The base plate of a hopper is screwed down inside the top of a hollow sheet-metal pedestal, and this piece gives the screws their hold along one short wall; 20 a year. From the pedestal's middle, the wall's inner face is at 183 mm, those of the two adjoining walls are at 114 mm either way with 8 mm corner radii, and two M5 screws come down 160 mm out and 46 mm either side of the middle, reaching 6.5 mm below the plate. A sensor lead runs down 135 mm out from the middle. Someone leaning on the hopper's overhanging end with 500 N pulls one of the screws up with about 240 N.

The screws need a thread close to the wall, and sheet alone is too thin to hold one. A flat bar shape welded to the wall does it: 5 mm stainless steel 304, laser cut and tapped M5. That gives six turns of thread, and 304 welds to a stainless pedestal without a change of filler.

It is 34 mm wide, from the wall in to 149 mm, so it stays 12 mm or more clear of the lead. Its length of 212 mm ends before the bends in the corners, so the long edge lies flat against the wall for welding.

The screw pulls 23 mm from that weld. Taking a strip 46 mm wide, the stress is 240 x 23 / (46 x 5² / 6) = 29 MPa. The piece is symmetrical, so the same one turned round serves the opposite wall.

The part in build123d (millimetres):

```python
"""Pedestal ledge."""

from functools import cache
from build123d import *

UP = (0, 0, 1)
DOWN = (0, 0, -1)
RIGHT = (1, 0, 0)
BACK = (0, 1, 0)
CUT = Mode.SUBTRACT
SHEET = 2
PEDESTAL_L = 232
PEDESTAL_W = 370
PEDESTAL_R = 8
PEDESTAL_FOOT = 5
PEDESTAL_RIM = 34
HOPPER_BASE_SCREWS = [(x, y) for x in (70, 162) for y in (-160, 160)]
BIN_FOOT_W = PEDESTAL_W - 2 * SHEET


def at(point, way=UP):
    """A place whose z points the given way."""
    return Plane(origin=point, z_dir=way).location


def both(size):
    return (-size / 2, size / 2)


def boss(spots, way, d, length, mode=Mode.ADD):
    with Locations(*[at(p, way) for p in spots]):
        Cylinder(d / 2, length, align=(Align.CENTER, Align.CENTER, Align.MIN), mode=mode)


def drilled(spots, way, d, depth):
    boss(spots, way, d, depth, CUT)


def outline(corners, plane=Plane.XY):
    """A sketch through corners (u, v) or (u, v, radius)."""
    with BuildSketch(plane) as s:
        Polygon(*[c[:2] for c in corners], align=None)
        for u, v, r in (c for c in corners if len(c) == 3):
            fillet(s.vertices().sort_by_distance((u, v, 0))[0], r)
    return s.sketch


def prism(axis, corners, span, mode=Mode.ADD):
    """An outline drawn along "x" (corners are y, z), "y" (x, z) or "z" (x, y)."""
    low, high = sorted(span)
    plane, way = {"x": (Plane.YZ.offset(low), RIGHT), "y": (Plane.XZ.offset(-low), BACK), "z": (Plane.XY.offset(low), UP)}[axis]
    extrude(outline(corners, plane), high - low, dir=way, mode=mode)


def rounded(us, vs, r):
    return [(us[0], vs[0], r), (us[1], vs[0], r), (us[1], vs[1], r), (us[0], vs[1], r)]


@cache
def make_pedestal_ledge():
    """The one toward +y, about the pedestal's middle; its top is z = 0."""
    with BuildPart() as p:
        prism("z", rounded(both(PEDESTAL_L - 2 * (PEDESTAL_R + SHEET)), (BIN_FOOT_W / 2 - PEDESTAL_RIM, BIN_FOOT_W / 2), 3), (-PEDESTAL_FOOT, 0))
        drilled([(x - PEDESTAL_L / 2, y, 0) for x, y in HOPPER_BASE_SCREWS if y > 0], DOWN, 5, PEDESTAL_FOOT)
    return p.part


result = make_pedestal_ledge()
```
